An electric screwdriver rides up and down on this plate, pushed by an air cylinder; one goes into each of 300 machines a year. From the rail's centre line, the rail blocks' face and the lower block's middle, the second block is 56 up (each with M3 threads 25 wide and 20 high), the screwdriver's shelf has M4 screws at ±39, 38.5 down, the cylinder's M5 joint screws in from above at +40, 5 ahead and 82 up, and shock absorbers strike from below at ±36, 5 ahead and 44 down. A 4 mm post with a 6 mm spring, 4.5 ahead on the centre line, holds up a 50 mm wide nozzle slide: the spring bears 18 down, a 7 mm clip rests 10 down, and the slide's top rises from 45 to 37 down, while the bit, 34 ahead, can take 110 N.

Cylinder and bit are 40 mm apart sideways, so a full push tries to turn the plate. The blocks, 56 mm apart, answer with 110 × 40 / 56 = 79 N each, sideways. The bit is also 34 - 5 = 29 mm ahead of the cylinder, which tips the plate and adds 110 × 29 / 56 = 57 N each, fore and aft; together that is √(79² + 57²) = 97 N on each block. The tipping is what bends the plate, and it must stay flat between the blocks. I mill it from 6061-T6, 10 mm thick, 95 wide and 126 high. The thickness also puts the joint's M5 thread in the middle of the top edge.

A 54 mm wide notch in the lower edge lets the nozzle slide rise its 8 mm with 2 mm to spare. Two legs remain beside it, which carry the shelf's screws and meet the absorbers.

Above the notch, a 12 mm slot takes the spring. An 8 mm bridge then guides the post, and a small window over it gives room for the clip. The slide thus hangs from the plate without another bracket.

Each side has a row of eleven M4 threads; the shelf uses the lowest.

CAD program (FreeCAD, mm):

```python
"""Driver plate. x = 0 is the rail's centre line, y = 338 the rail blocks' face, with ahead toward -y, and z = 420 the lower block's middle."""

import math

import FreeCAD as App
import Part
from FreeCAD import Vector

PITCH = {3: 0.5, 4: 0.7, 5: 0.8, 6: 1.0, 8: 1.25}
CLEAR = {3: 3.4, 4: 4.5, 5: 5.5, 6: 6.6}
COUNTERBORE = {3: (6.5, 3.3), 4: (8.0, 4.4), 5: (10.0, 5.4)}  # diameter, depth
BLOCK = (42.1, 32, 16)
BLOCK_SCREWS = (20, 25)
SLIDE_Y = 354
FEED_BLOCK_Z = (420, 476)
FACE_Y = SLIDE_Y - BLOCK[2]
PLATE_HALF, PLATE_Y, PLATE_Z, ROW_X, ROW_Z, ROW_PITCH = 47.5, 328, (376, 502), 39, 381.5, 10.5
TEE_HALF = 25
TEE_Z = (345, 375)
POST_Y = 333.5
POST_D = 4
BRIDGE_Z = (402, 410)
WINDOW_TOP = 424
NOZZLE_TRAVEL = 8
ROD_X = 40
ROD_Y = 333
Y = Vector(0, 1, 0)
Z = Vector(0, 0, 1)


def grid(dx, dy, x=0, y=0):
    """The four corners of a screw pattern."""
    return [(x + a * dx / 2, y + b * dy / 2) for a in (-1, 1) for b in (-1, 1)]


def facing(points, y):
    return [(x, y, z) for x, z in points]


def both(half):
    return -half, half


def drill(shape, points, way, d, depth):
    return shape.cut([Part.makeCylinder(d / 2, depth, Vector(*p), way) for p in points])


def tap(shape, points, way, m, depth):
    """A blind thread, and the tap drill's hole three pitches deeper."""
    shape = drill(shape, points, way, m - PITCH[m], depth + 3 * PITCH[m])
    return drill(shape, points, way, m, depth)


def counterbore(shape, points, way, m, depth):
    shape = drill(shape, points, way, CLEAR[m], depth)
    return drill(shape, points, way, *COUNTERBORE[m])


def outline(corners, y):
    """A polygon in x and z, as a face at y; a third number is that corner's radius."""
    points = [Vector(c[0], y, c[1]) for c in corners]
    bends = []
    for i, (c, p) in enumerate(zip(corners, points)):
        if len(c) > 2:
            back = (points[i - 1] - p).normalize()
            ahead = (points[(i + 1) % len(points)] - p).normalize()
            half = back.getAngle(ahead) / 2
            reach = c[2] / math.tan(half)
            middle = p + (back + ahead).normalize() * (c[2] / math.sin(half) - c[2])
            bends.append((p + back * reach, middle, p + ahead * reach))
        else:
            bends.append((p,))
    edges = []
    for i, bend in enumerate(bends):
        edges.append(Part.LineSegment(bends[i - 1][-1], bend[0]).toShape())
        if len(bend) > 1:
            edges.append(Part.Arc(*bend).toShape())
    return Part.Face(Part.Wire(edges))


def mirrored(half):
    """A whole outline from its right half."""
    return half + [(-c[0], *c[1:]) for c in reversed(half)]


FEED_POINTS = [p for z in FEED_BLOCK_Z for p in grid(*BLOCK_SCREWS[::-1], 0, z)]


def make_driver_plate():
    (low, top), thick = PLATE_Z, FACE_Y - PLATE_Y
    notch = TEE_Z[1] + NOZZLE_TRAVEL + 2
    plate = outline(mirrored([(6, BRIDGE_Z[0], 2.2), (6, notch), (TEE_HALF + 2, notch, 2.2), (TEE_HALF + 2, low), (PLATE_HALF, low, 1), (PLATE_HALF, top, 3)]), PLATE_Y).extrude(Y * thick)
    window = outline(mirrored([(6, BRIDGE_Z[1], 2.2), (6, WINDOW_TOP, 2.2)]), PLATE_Y).extrude(Y * thick)
    plate = plate.cut(window)  # room for the spring post's clip
    plate = drill(plate, [(x, PLATE_Y, ROW_Z + k * ROW_PITCH) for x in both(ROW_X) for k in range(11)], Y, 4, thick)
    plate = counterbore(plate, facing(FEED_POINTS, PLATE_Y), Y, 3, thick)
    plate = drill(plate, [(0, POST_Y, BRIDGE_Z[0])], Z, POST_D + 0.2, BRIDGE_Z[1] - BRIDGE_Z[0])
    return tap(plate, [(ROD_X, ROD_Y, top)], -Z, 5, 8)


result = make_driver_plate()
Part.show(result)
```
